- Upper cross member of a fork carriage; 300 a year.
- Datum: x to the rear, y from the truck's centre line, z from the floor with forks lowered. Sizes in mm.
- Two forks hang on it. Their inner side plates end at x = 88, centred at y = ±170. Their outer side plates have inner faces at y = ±317.5.
- Behind it, vertical roller plates at y = ±209 to ±229 carry everything; they are cut to suit.
- A second beam is centred 240 below.
- With 2,000 kg on the forks, each fork pulls this beam forward with about 28 kN.
- When lowered, its underside lands on stops at z = 390, y = ±245 to ±285, which begin at x = 98. Upper stops are set to suit.

The pull acts across the beam's thickness, so thickness matters most. I take 20 mm S355, 100 mm high and 635 mm long, to fit between the outer fork sides.

If an outer side takes half of a fork's pull, it acts 88.5 mm from the roller plate: 14,000 x 88.5 / 6,667 = 186 MPa, against a yield of 345. That is a factor of 1.9, which leaves little to give away, so the beam has no holes.

From x = 88 the plate reaches back to x = 108, and so overlaps the stops by 10 mm. Its lower and upper edges are the stop faces. A plain laser-cut rectangle does all this; it needs no further machining before it is welded in.

The model, in FreeCAD:

```python
"""High beam."""

import FreeCAD as App
import Part
from FreeCAD import Vector

FORK_Y = 250
FORK_W = 185
FORK_SIDE_T = 25
BEAM_T = 20
HIGH_BEAM = (390, 490)
HIGH_BEAM_X = 88

BEAM_Y = FORK_Y + FORK_W / 2 - FORK_SIDE_T

result = Part.makeBox(
    BEAM_T,
    2 * BEAM_Y,
    HIGH_BEAM[1] - HIGH_BEAM[0],
    Vector(HIGH_BEAM_X, -BEAM_Y, HIGH_BEAM[0]),
)
Part.show(result)
```
